A proximity switch must see a robot's vertical arm when it is fully raised, but a moving stage stands between the arm and the head plate that has to carry the switch. Measure forward from the head plate's front face and sideways from the arm's centre line. The switch, 18 by 18 by 36 mm and 45 g, stands upright 102 mm forward. Its back is 50 mm to the side and faces away from the arm, and it has two M3 screws 10.5 mm apart, 8 mm above the head plate's lower edge. An axle end on the stage passes vertically 53 mm forward, and reaches 71 mm out to the side. A chain bracket on the arm sweeps past everything more than 113.5 mm forward. The head plate offers its lower corner, 76 to 100 mm to the side. The switch's gap is 2 mm, so its support may not shake.

The way to the switch leads round the stage, so the part is a hook in plan. It goes straight forward beside the stage and then turns in toward the arm. Its inner side is 76 mm from the centre line, 5 mm clear of the passing axle end. Its front is 111 mm forward, which leaves 2.5 mm to the chain bracket.

I cut it from 16 mm aluminium plate by laser. The thickness gives room for threads in the edges, and the hook needs no bend or weld. A bent strip of sheet would be lighter, but it would shake more at a 2 mm gap and have nowhere for the threads.

The foot is 24 mm wide and takes two M5 screws from behind the head plate, 11 mm apart. The tip is 18 mm wide, like the switch, with two M3 threads. The 45 g load is trivial; stiffness decides the section. A laser's edge in 16 mm aluminium is rough and leans by a few tenths, so the foot's face and the switch's seat are cut with 1 mm to spare and milled square. Tapping is done in a jig, and the part is anodised.

The model, in build123d:

```python
"""Switch arm. Holds the arm-up switch beside the arm itself.

Forward is -y, and the head plate's front face is y = -148. The arm's centre line is x = 0, and the part lies at -x.
z is up, and the head plate's lower edge is z = 548.
"""

import math
from collections import Counter
from build123d import *

X, Y, Z = Vector(1, 0, 0), Vector(0, 1, 0), Vector(0, 0, 1)
CUT = Mode.SUBTRACT
BOTH = (-1, 1)
PITCH = {3: 0.5, 4: 0.7, 5: 0.8, 6: 1.0, 8: 1.25, 10: 1.5}
CLEAR = {3: 3.4, 4: 4.5, 5: 5.5, 6: 6.6, 8: 9, 10: 11}
COUNTERBORE = {4: 8, 5: 10, 6: 11, 8: 14}
SWITCH, SWITCH_HOLES = (36, 18, 18), [(8, s * 5.25) for s in BOTH]  # block proximity switch that senses through its top; its lead leaves at x = 0
SWITCH_GAP = 2
BEAM_Z = (365, 465)
BEAM_TOP = BEAM_Z[1]
FLAG = (38, 16, 10)
ZONE_Y = (-13, 12)
PAD_Z = 495
SADDLE_Z = 544
ZONE_PAD = ((-100, -70), (-24, 23))
RAM_Y = (-128, 879)
HEAD_Y = (-148, RAM_Y[0])
SWITCH_ARM, SWITCH_ARM_Z = [(-100, HEAD_Y[0]), (-76, HEAD_Y[0]), (-76, -241, 6), (-50, -241), (-50, -259), (-74, -259, 6), (-90, -243, 6)], (548, 564)  # it reaches round the stage
STAGE_TARGET = (45, HEAD_Y[0] - SWITCH[2] - SWITCH_GAP - 6.5)
ARM_X = (-20, 20)
ARM_FLAG = (-250, 520)


def at(point, way=Z, side=None):
    """A place with its z along way and its x along side."""
    return Location(Plane(point, x_dir=side, z_dir=way))


def plan(z):
    """Sketch in x, y."""
    return Plane.XY.offset(z)


def size(span):
    return span[1] - span[0]


def mid(span):
    return sum(span) / 2


def outline(corners):
    """A face through corners (u, v) or (u, v, radius)."""
    points, ends = [Vector(*c[:2]) for c in corners], []
    for k, (corner, p) in enumerate(zip(corners, points)):
        a, b = (points[k - 1] - p).normalized(), (points[(k + 1) % len(points)] - p).normalized()
        r, half = sum(corner[2:]), math.acos(a.dot(b)) / 2
        ends.append([p + a * r / math.tan(half), p + (a + b).normalized() * (r / math.sin(half) - r), p + b * r / math.tan(half)] if r else [p])
    edges = []
    for before, end in zip(ends[-1:] + ends, ends):
        edges += [Edge.make_line(before[-1], end[0])] if (before[-1] - end[0]).length > 1e-6 else []
        edges += [Edge.make_three_point_arc(*end)] if len(end) > 1 else []
    face = Face(Wire(edges))
    return face if face.normal_at().Z > 0 else -face


def prism(plane, faces, length, mode=Mode.ADD, taper=0):
    """Extrudes one face or several from a plane."""
    extrude([plane * f for f in (faces if isinstance(faces, list) else [faces])], length, dir=plane.z_dir, taper=taper, mode=mode)


def rods(points, way, d, length, mode=Mode.ADD):
    """Round bosses or holes that start at points and run along way."""
    with Locations(*[at(p, way) for p in points]):
        Cylinder(d / 2, length, align=(Align.CENTER, Align.CENTER, Align.MIN), mode=mode)


def threads(points, way, d, depth, through=False):
    """Tapped holes along way; a blind one has its core drilled three pitches deeper."""
    rods(points, way, d, depth, CUT)
    if not through:
        rods(points, way, d - PITCH[d] if d != 8 else 6.8, depth + 3 * PITCH[d], CUT)


def countersinks(points, way, d, depth):
    """Clearance holes with a seat for ISO 10642 heads."""
    rods(points, way, CLEAR[d], depth, CUT)
    with Locations(*[at(p, way) for p in points]):
        Cone(1.12 * d + 0.1, CLEAR[d] / 2, 1.12 * d + 0.1 - CLEAR[d] / 2, align=(Align.CENTER, Align.CENTER, Align.MIN), mode=CUT)


def spots(place, points, z=0):
    """Points of a piece's own plane, where the piece stands."""
    return [(place * Pos(*p[:2], z)).position for p in points]


def way_of(place):
    return Plane(place).z_dir


class Screws:
    """A set of like screws: the body that carries them, the way their heads face, and where the heads bear."""

    KINDS = {"cap": ("ISO4762", "Cap screw"), "button": ("ISO7380", "Button screw"), "sunk": ("ISO10642", "Countersunk screw"), "hex": ("ISO4017", "Hexagon bolt")}
    sets, counts = [], Counter()

    def __init__(self, kind, d, length, body, way, seats):
        self.kind, self.d, self.length, self.body, self.way, self.seats = kind, d, length, body, way, [Vector(p) for p in seats]
        self.bought, self.name = (f"{word} M{d}x{length}" for word in self.KINDS[kind])
        self.copies = [f"{self.name}-{self.counts[self.name] + k + 1}" for k in range(len(seats))]
        self.counts[self.name] += len(seats)
        self.sets.append(self)

    def below(self, depth):
        return [p - self.way * depth for p in self.seats]

    def clear(self, sink=0):
        """Their clearance holes, counterbored by sink."""
        if self.kind == "sunk":
            return countersinks(self.seats, -self.way, self.d, self.length)
        rods(self.seats, -self.way, CLEAR[self.d], self.length, CUT)
        if sink:
            rods(self.seats, self.way, COUNTERBORE[self.d], sink, CUT)

    def tap(self, through=0):
        """Their tapped holes: blind, or through as far below the heads as given."""
        threads(self.seats, -self.way, self.d, through or self.length + math.ceil(2 * PITCH[self.d]), bool(through))

    def step(self):
        return put(*self.copies, way=self.way, travel=self.length + 12)


def put(*copies, way=Z, travel=60):
    return {"put": list(copies), "from": [round(v, 4) for v in way], "travel": travel}


SWITCH_SHELF_Z = BEAM_TOP + FLAG[2] + SWITCH_GAP + SWITCH[2]
SWITCHES = [at((286, -33, SWITCH_SHELF_Z), -Z, X), *(at((mid(ZONE_PAD[0]) + 8, y, PAD_Z), -Z, -X) for y in ZONE_Y), at((70, -84, SADDLE_Z), Z, -Y),
            at((STAGE_TARGET[0], HEAD_Y[0], 592), -Y, -Z), at((ARM_X[0] - FLAG[2] - SWITCH_GAP - SWITCH[2], ARM_FLAG[0], SWITCH_ARM_Z[1]), X, -Z)]  # traverse, two zones, crosswise, stage, arm
S = Screws
SWITCH_SCREWS = [S("cap", 3, 20, body, way_of(place), spots(place, SWITCH_HOLES, SWITCH[2] - 3)) for body, place in zip(["carriage"] * 4 + ["ram"] * 2, SWITCHES)]
SWITCH_ARM_SCREWS = S("cap", 5, 30, "ram", Y, [(x, HEAD_Y[1], mid(SWITCH_ARM_Z)) for x in (-93, -82)])

with BuildPart() as arm:
    prism(plan(SWITCH_ARM_Z[0]), outline(SWITCH_ARM), size(SWITCH_ARM_Z))
    SWITCH_ARM_SCREWS.tap()
    SWITCH_SCREWS[5].tap()

result = arm.part
```
